- First gear of a servo: it takes the motor's torque to a 70-tooth wheel.
- Datum: the pinion's lower end, z up along the motor shaft. The motor's face is at z -2.6.
- Shaft: 2 mm, knurled to 2.02 over the pinion's length.
- Wheel: module 0.3, 20 degrees, profile shift -0.4, face from z 0.55 to 2.05, axis 12.3 mm away. The ratio is to be 5.83.
- Room: a hole 6 mm across, closed at z 2.8 and open towards the wheel.
- Torque 37.5 mN m at a stall on a full battery; up to 17,800 rpm; greased, inside a sealed case.
- 1,500 a year.

Ratio and centres fix 12 teeth of module 0.3. The tooth force is small, 37.5 mN m / 1.8 mm = 21 N. The thin ring round the shaft is the harder problem.

A shift of +0.4 matches the wheel, avoids undercut and lifts the root circle to 3.09 mm. That leaves 0.55 mm of steel over the 2 mm bore; unshifted teeth would leave 0.43 mm.

This ring is pressed over a knurl, and a hardened one could crack there. So it is 42CrMo4, bought quenched and tempered, then turned, reamed and hobbed with no heat treatment after. The flank pressure is low enough for it.

At 2.5 mm wide, the pinion overlaps the wheel's face by about half a millimetre at each end, which takes up the error in pressing depth. A 0.2 mm chamfer in the bore starts it on the knurl.

The part in CadQuery (millimetres):

```python
"""Motor pinion."""

from math import acos, cos, pi, radians, sin, tan
import cadquery as cq

SHIFT, PRESSURE_ANGLE, THINNING = 0.4, 20, 0.02  # each tooth is thinned for backlash
MOTOR_PINION = (0.3, 12, SHIFT, 2.5)  # module, teeth, shift, width


def tip_d(module, teeth, shift):
    return module * (teeth + 2 + 2 * shift)


MOTOR_SHAFT_D = 2
BREAK = 0.2  # chamfer at the bore's lower end


def polar(r, angle):
    return r * cos(angle), r * sin(angle)


def spur_gear(m, z, shift, width):
    """Involute spur gear with its first tooth on +x."""
    alpha = radians(PRESSURE_ANGLE)
    base, tip = m * z / 2 * cos(alpha), tip_d(m, z, shift) / 2
    root = tip - 2.25 * m
    foot = root + 0.2 * m
    start = max(base, foot)
    half = (m * (pi / 2 + 2 * shift * tan(alpha)) - THINNING) / (m * z) + tan(alpha) - alpha
    radii = [start + (tip - start) * (k / 4) ** 1.5 for k in range(5)]
    flank = [(r, half - tan(acos(base / r)) + acos(base / r)) for r in radii]
    pitch = 2 * pi / z
    outline = cq.Workplane("XY").moveTo(*polar(foot, -flank[0][1]))
    for k in range(z):
        mid = k * pitch
        if start > foot:
            outline = outline.lineTo(*polar(start, mid - half))
        outline = (
            outline.spline([polar(r, mid - a) for r, a in flank[1:]], includeCurrent=True)
            .threePointArc(polar(tip, mid), polar(tip, mid + flank[-1][1]))
            .spline([polar(r, mid + a) for r, a in flank[-2::-1]], includeCurrent=True)
        )
        if start > foot:
            outline = outline.lineTo(*polar(foot, mid + half))
        outline = outline.threePointArc(
            polar(root, mid + pitch / 2), polar(foot, mid + pitch - flank[0][1])
        )
    return outline.close().extrude(width)


pinion = (
    spur_gear(*MOTOR_PINION)
    .faces(">Z")
    .workplane(origin=(0, 0, 0))
    .hole(MOTOR_SHAFT_D)
    .edges(cq.selectors.NearestToPointSelector((0, 0, 0)))
    .chamfer(BREAK)
)

result = pinion
```
